Inside a robot joint, this hollow shaft links motor, gear and brake at up to 3,030 rpm and 2.7 N m. Positions in mm from its gear-end tip:

- 0 to 4: lip seal on 24 mm.
- 7.2 to 19: the gear's wave generator, bore 26 mm with two flats 24.5 mm apart, kept on by a circlip.
- 23.5 to 28.5: lip seal on 30 mm.
- 32 to 39: bearing 30 × 42 × 7, which locates the shaft both ways.
- 49 to 75: magnet rotor, bore 40 mm.
- 82 to 89: a second such bearing.
- 98 to 109: brake disc, sliding on 30 mm with flats 28.5 mm apart.
- 108 to 112: inside, a 17 × 23 × 4 bearing.
- 110 to 115: encoder ring, its hub on the brake disc's flats and held by a set screw, its lip seated on the end face at 115.

A 17 mm tube runs through it at a different speed. Grease surrounds the gear end. 3,000 a year.

At 2.7 N m the stress is trivial: about 1.7 MPa in the nose, reckoned as a 24.5 mm tube with a 20 mm bore. Wear and true running decide, so it is 42CrMo4, turned, milled, hardened and ground on its seats.

The 20 mm bore clears the tube by 1.5 mm all round and leaves a 2 mm wall at the tip. Diameters rise from both ends to a 44 mm collar, so every piece slides on from its own side. The rotor seat is 39.92 mm, which leaves room for adhesive, and the collar stops the rotor.

The front bearing sits between a 33 mm shoulder and a snap ring groove, and so takes thrust both ways. Two pairs of flats, 0.75 mm deep, drive wave generator and brake disc without keys. The tail is 0.04 mm under 30 mm, so that the disc can slide. A 23 mm counterbore with a groove holds the inner bearing.

CAD program (OpenSCAD, mm):

```openscad
// Large rotor shaft. Its axis is z: the gear-end tip lies at z = -69, the end face on which the encoder ring seats at z = 46.

$fn = 96;

PLAY = 0.04;
BEARING_PRESS = 0.01;
RING_PLAY = 0.15;  // at the retaining rings that have no shim
SHIM = 0.5;  // at each snap ring of the rotor's locating bearing, chosen to leave 0.02 of play at most
LEAD_IN = 0.4;

// The gear lies toward -z, the brake toward +z.
gear_front = -65;
gear_hub = -50;
tip_seal_width = 4;
retainer_z = -27;

shaft_r = 15;
bore_r = 10;
tip_r = 12;
nose_r = 13;
shoulder_r = 16.5;
collar_r = 22;
flat = 0.75;
groove = 0.55;
clip = 1.2;
end = 46;

// bearing 6806
bearing_width = 7;
bearing_inner_thick = 1.5;
bearing_inner_groove = 0.5;
bearing_outer_thick = 1.5;

rotor_r = 20;
motor_front = -20;
motor_back = 6;
web_z = 24;

// tube bearing 6703
tube_bearing_r = 11.5;
tube_bearing_width = 4;
tube_bearing_thick = 1.2;
tube_bearing_groove = 0.4;

rear_bearing_z = web_z - 4 - bearing_width;
// This bearing locates the rotor both ways, against the wave generator's thrust.
front_bearing_z = retainer_z - 2 * bearing_outer_thick - bearing_width;
// The rotor shaft's tip, and the back of the seal in the output flange that runs on it.
tip_z = gear_front - tip_seal_width;
// The wave generator's front face.
cam_z = gear_front + 2 + clip;
tube_bearing_z = end - 3 - tube_bearing_width;

// Faces of the snap rings toward their bearings
nose_face = cam_z - RING_PLAY;
shaft_face = front_bearing_z - SHIM;
tail_face = tube_bearing_z + tube_bearing_width + RING_PLAY;
groove_play = 0.1;  // lies toward the bearing

module ring(inner, outer, z0, z1) {
    rotate_extrude()
        translate([inner, z0])
            square([outer - inner, z1 - z0]);
}

// From the tip over the nose to the tail, outside, then back through the bore.
module rotor_shaft() {
    nose = gear_front + 0.5;
    press_nose_r = nose_r + BEARING_PRESS / 2;
    front = front_bearing_z + bearing_width;
    r = shaft_r + BEARING_PRESS / 2;
    tail = shaft_r - PLAY / 2;

    rotate_extrude()
        polygon([
            [tip_r - 0.5, tip_z],
            [tip_r, tip_z + 1.5],
            [tip_r, nose],
            [nose_r - LEAD_IN, nose],
            [press_nose_r, nose + LEAD_IN],
            [press_nose_r, gear_hub],
            [shaft_r - 0.5, gear_hub],
            [r, gear_hub + 1.5],
            [r, front],
            [shoulder_r, front],
            [shoulder_r, motor_front - 2],
            [collar_r, motor_front - 2],
            [collar_r, motor_front],
            [rotor_r - PLAY, motor_front],
            [rotor_r - PLAY, motor_back],
            [rotor_r - 0.5, motor_back + 0.5],
            [shoulder_r, motor_back + 0.5],
            [shoulder_r, rear_bearing_z],
            [r, rear_bearing_z],
            [r, web_z - 3],
            [tail, web_z - 2],
            [tail, end - LEAD_IN],
            [tail - LEAD_IN, end],
            [tube_bearing_r + 0.3, end],
            [tube_bearing_r, end - 0.3],
            [tube_bearing_r, tube_bearing_z],
            [bore_r, tube_bearing_z],
            [bore_r, tip_z]
        ]);
}

// A pair of flats: half the size across, from z, to z.
module shaft_flats(half, z0, z1) {
    for (side = [0, 1])
        mirror([side, 0, 0])
            translate([half, -shaft_r, z0])
                cube([10, 2 * shaft_r, z1 - z0]);
}

difference() {
    rotor_shaft();

    // Grooves of the snap rings
    ring(nose_r - groove, shaft_r, nose_face - clip, nose_face + groove_play);  // DIN 471
    ring(shaft_r - bearing_inner_groove, shaft_r + 1,
         shaft_face - bearing_inner_thick, shaft_face + groove_play);
    ring(bore_r, tube_bearing_r + tube_bearing_groove,
         tail_face - groove_play, tail_face + tube_bearing_thick);

    // Flats that drive the wave generator and the brake disc
    shaft_flats(nose_r - flat, gear_front, gear_hub);
    shaft_flats(shaft_r - flat, web_z + 4, end + 0.5);
}
```
